The body of an overhead manipulator hangs under a slewing unit, and this is its right wall: it holds one end of three pivot pins and takes half of a 5.4 kN·m tilting moment up to a 250 x 270 mm top plate, whose underside is 480 mm above the main pivot. Measured from that pivot and the body's mid-plane, 60 mm bosses are welded in at heights 0 and ±250, reaching from 98 to 135 mm out; a 40 mm sleeve 150 mm below must move 6 mm fore and aft; M8 weld nuts sit 95 mm below and, for the control box, at the rear at heights 60 and 370, 109 mm out. A 196 mm wide back plate and, at the top of the front, a tie 160 mm wide and 25 mm high are welded on, and a 188 mm wide link enters from the front. Sixty a year.

The wall has to be stiff fore and aft yet open at the front, so I make it a channel: 5 mm S355 plate, laser-cut and bent twice, 250 mm deep and 780 mm high. Two such channels, with their bends rounded 10 mm inside, have a section modulus of about 168,000 mm³, so 5.4 kN·m gives 32 MPa.

Both flanges stop 98 mm from the mid-plane. That lets the 188 mm link end pass at the front and the back plate fit at the rear. Above the upper boss the front flange widens from 37 to 55 mm, to meet the narrower tie.

All openings are cut in the flat. The bosses get 60.3 mm holes, so they slip in for welding. The sleeve gets 52 mm, which is its own 40 mm plus 6 mm each way. Holes of 10.5 mm locate the weld nuts' collars.

The model, in FreeCAD:

```python
"""Right cheek."""

import FreeCAD as App
import Part
from FreeCAD import Vector

FORE = Vector(1, 0, 0)
RIGHT = Vector(0, -1, 0)
BOTH = (1, -1)
WELD_NUT = {6: (8, 11, 5), 8: (10.5, 14, 6.5)}


def corners_of(w, h, x=0, y=0):
    return [(x + i * w / 2, y + j * h / 2) for i in BOTH for j in BOTH]


BODY_TOP, BODY_FOOT, BODY_HALF, BODY_DEEP, BODY_GAP = 500, -300, 135, 125, 98
BODY_T = 5
BODY_BEND = 10
TOP_T = 20
CHEEK_TOP = BODY_TOP - TOP_T
HAUNCH_FROM, HAUNCH_GAP = 300, 80  # the front flanges widen toward the top
TIE_H = 25
LINK_GAP, ANCHOR = 150, 250  # levelling link below the main link; cylinders above and below it
BOSS_D = 60
BOSS_Z = (ANCHOR, 0, -ANCHOR)
ADJUSTER_LOCK = -95
ADJUSTER_ROOM = 52
CHEEK_OPENINGS = [*[(z, BOSS_D + 0.3) for z in BOSS_Z], (-LINK_GAP, ADJUSTER_ROOM)]
BOX_Z = 215
BOX_BOLTS = corners_of(218, 310)


def rounded_block(deep, half, radius):
    """Block from the flange edges out to y = half, with its two outer upright edges rounded."""
    block = Part.makeBox(2 * deep, half - HAUNCH_GAP, CHEEK_TOP - BODY_FOOT, Vector(-deep, HAUNCH_GAP, BODY_FOOT))
    uprights = [e for e in block.Edges if e.BoundBox.ZLength > 1 and e.CenterOfMass.y > half - 1]
    return block.makeFillet(radius, uprights)


def round_bar(at, along, d, length):
    return Part.makeCylinder(d / 2, length, Vector(*at), along)


def make_left_cheek():
    outside = rounded_block(BODY_DEEP, BODY_HALF, BODY_BEND + BODY_T)
    inside = rounded_block(BODY_DEEP - BODY_T, BODY_HALF - BODY_T, BODY_BEND)
    cheek = outside.cut(inside)

    # the rear flange is narrow all the way up, the front one only below the haunch
    rear = Part.makeBox(BODY_DEEP, BODY_GAP - HAUNCH_GAP, CHEEK_TOP - BODY_FOOT,
                        Vector(-BODY_DEEP, HAUNCH_GAP, BODY_FOOT))
    points = [(HAUNCH_GAP, BODY_FOOT), (BODY_GAP, BODY_FOOT), (BODY_GAP, HAUNCH_FROM), (HAUNCH_GAP, CHEEK_TOP - TIE_H)]
    outline = Part.makePolygon([Vector(0, y, z) for y, z in [*points, points[0]]])
    front = Part.Face(outline).extrude(Vector(BODY_DEEP, 0, 0))
    cheek = cheek.cut(rear).cut(front)

    for z, d in CHEEK_OPENINGS:
        cheek = cheek.cut(round_bar((0, BODY_HALF, z), RIGHT, d, BODY_T))

    d, depth = WELD_NUT[8][0], BODY_T + 3
    cheek = cheek.cut(round_bar((0, BODY_HALF, ADJUSTER_LOCK), RIGHT, d, depth))
    for x, z in BOX_BOLTS:
        if x > 0:
            cheek = cheek.cut(round_bar((-BODY_DEEP, x, BOX_Z + z), FORE, d, depth))
    return cheek


result = make_left_cheek().mirror(Vector(0, 0, 0), Vector(0, 1, 0))
Part.show(result)
```
